The drive motor of a welding positioner slides 25 mm on a 6 mm steel plate to tension its belt. The motor has a NEMA 56C face: a raised pilot 114.3 mm across and 3 mm high, and four 3/8-16 holes, 16 mm deep, on a 149.2 mm circle. The face is 152 mm across, with a lug of 11 mm radius round each hole.

The plate has only four slots for the screws, 11 mm wide, and a 24 mm slot for the shaft. An opening for the pilot would run into the screw slots. So the motor cannot sit flat on the plate, and we need a part between them that lets it be clamped firmly anywhere along its travel.

The screws are 1 in long, with 2 mm washers on the far side of the plate. The motor weighs 12 kg. Sixty a year.

A flat ring round the pilot solves this: the motor's face rests on the ring, the ring rests on the plate, and all three are clamped by the same four screws. The ring moves with the motor.

Its thickness must exceed the pilot's 3 mm. At 4 mm the pilot would stay 1 mm off the plate, and the screws would reach 25.4 - 2 - 6 - 4 = 13.4 mm into the motor, short of the bottom of the holes.

But 3 mm is low for this face: NEMA asks for a 56C pilot at least 0.16 in high, which is 4.06 mm. Such a pilot would stand on the plate and hold the motor's face 0.06 mm off a 4 mm ring. So the ring is 5 mm thick. A 4.06 mm pilot then stays 0.9 mm off the plate, and the screws reach 25.4 - 2 - 6 - 5 = 12.4 mm into the motor, which is still ample.

The bore is 114.7 mm, 0.4 mm over the pilot, so the ring centres itself. The outline follows the motor's face: a 152 mm disc with four ears, 22 mm wide and 171.2 mm over opposite ends. Each 11 mm screw hole keeps 5.5 mm of steel outside it, and the clamping force passes straight from lug to plate.

S235 plate, laser cut, needs no further machining.

CAD program (CadQuery, mm):

```python
"""Motor ring. Takes the motor's pilot, so that the plate needs no wide opening between its bolt slots."""

import math
import cadquery as cq

MOTOR_RING_T = 5  # clears a pilot of 0.16 in, the least that NEMA asks for
MOTOR_PILOT = 114.3
MOTOR_PCD = 149.2
MOTOR_FLANGE_D = 152
MOTOR_LUG_R = 11
CLEARANCE = {3: 3.4, 4: 4.5, 5: 5.5, 6: 6.6, 8: 9, 10: 11, 12: 13.5}


def polar(radius, angle):
    return radius * math.cos(math.radians(angle)), radius * math.sin(math.radians(angle))


def around(diameter, count, start=0):
    return [polar(diameter / 2, start + 360 * k / count) for k in range(count)]


MOTOR_BOLTS = around(MOTOR_PCD, 4)

lugs = (
    cq.Workplane("XY")
    .box(MOTOR_PCD + 2 * MOTOR_LUG_R, 2 * MOTOR_LUG_R, MOTOR_RING_T, centered=(True, True, False))
    .edges("|Z")
    .fillet(8)
)

packing = cq.Workplane("XY").circle(MOTOR_FLANGE_D / 2).extrude(MOTOR_RING_T)
for turn in (0, 90):
    packing = packing.union(lugs.rotate((0, 0, 0), (0, 0, 1), turn))

packing = (
    packing.faces(">Z")
    .workplane(origin=(0, 0, 0))
    .hole(MOTOR_PILOT + 2 * 0.2)
    .pushPoints(MOTOR_BOLTS)
    .hole(CLEARANCE[10])
)

result = packing
```
